A simulator's seat slides on two runners. A stand lifts the runners off the deck and takes the rider's load into the steel frame under the deck's 15 mm board.

Datum: the stand's middle on the deck; x forward and aft, y across.
- Frame: M8 threads at x = ±100, y = ±234.5, screwed from above through the board.
- Runners: 340 long, 40 wide, with M8 studs pointing down 16 mm, at x = ±130, y = ±150. Their nuts go on from below, before the stand is on the deck.
- Runner height: 90 to 110 mm above the deck.
- Load: rider 1,200 N and seat 170 N, at up to 0.8 g upward. The seat slides 110 mm each way, which can put nearly all of it on one pair of studs.
- Room on the deck: 500 x 540 mm.
- 12 a year.

Runner studs at ±150 mm and frame threads at ±234.5 mm suggest a hat section: a top for the runners, two walls, and feet turned outward where the screws can be reached. One sheet folded four times makes it with no welding.

It is 4 mm S235, laser-cut, 450 mm long, 420 mm wide over the walls and 100 mm high. The length supports the whole runner, and each foot reaches 45 mm beyond its wall.

The load is 1,370 x 1.8 = 2,470 N, half of it on each side. Each runner stands 58 mm inside its wall, so the top bends with 1,230 N x 58 mm = 71 Nm. Spread over the whole length this gives about 62 MPa. If one pair of studs carries it on half the length, it is about 125 MPa, still well below the steel's 235.

All eight holes are 9 mm. The ends stay open, so the stud nuts are easy to reach on the bench. The stand is powder coated.

The part in CadQuery (millimetres):

```python
"""Seat stand."""

import cadquery as cq

CLEAR = {3: 3.4, 4: 4.5, 5: 5.5, 6: 6.6, 8: 9, 10: 11, 12: 13.5, 16: 18}
JOISTS = {"Long joist": 0, "Short joist": 220}  # x: under the deck's middle, and under the seat's front
STAND_T, STAND_FOOT = 4, 45
SEAT_X, SEAT_STAND, SEAT_HOLES = 320, (450, 420, 100), (300, 300)  # length, width, height
RUNNER_STUDS = (260, SEAT_HOLES[1])
SEAT_FEET = (JOISTS["Short joist"] - SEAT_X, 100)


def stand_feet(size, xs, at=0):
    return [(at + x, side * (size[1] + STAND_FOOT + STAND_T) / 2) for x in xs for side in (-1, 1)]


def edges_at(body, *spots):
    """The edges along x at these (y, z) spots, on both sides of the middle."""
    return body.edges("|X").filter(
        lambda e: any(abs(abs(e.Center().y) - y) < 0.01 and abs(e.Center().z - z) < 0.01 for y, z in spots)
    )


size = SEAT_STAND
feet = SEAT_FEET

length, width, height = size
edge = width / 2 + STAND_FOOT
outer, inner = width / 2, width / 2 - STAND_T

hat = (
    cq.Workplane("YZ", origin=(-length / 2, 0, 0))
    .polyline([
        (-edge, 0), (-inner, 0), (-inner, height - STAND_T), (inner, height - STAND_T), (inner, 0), (edge, 0),
        (edge, STAND_T), (outer, STAND_T), (outer, height), (-outer, height), (-outer, STAND_T), (-edge, STAND_T),
    ])
    .close()
    .extrude(length)
)

# bends, with inside radius STAND_T
hat = edges_at(hat, (outer, height), (inner, 0)).fillet(2 * STAND_T)
hat = edges_at(hat, (inner, height - STAND_T), (outer, STAND_T)).fillet(STAND_T)

hat = (
    hat.copyWorkplane(cq.Workplane("XY", origin=(0, 0, STAND_T)))
    .pushPoints(stand_feet(size, feet))
    .hole(CLEAR[8], STAND_T)
)
hat = (
    hat.copyWorkplane(cq.Workplane("XY", origin=(0, 0, height)))
    .rarray(*RUNNER_STUDS, 2, 2)
    .hole(CLEAR[8], STAND_T)
)

result = hat
```
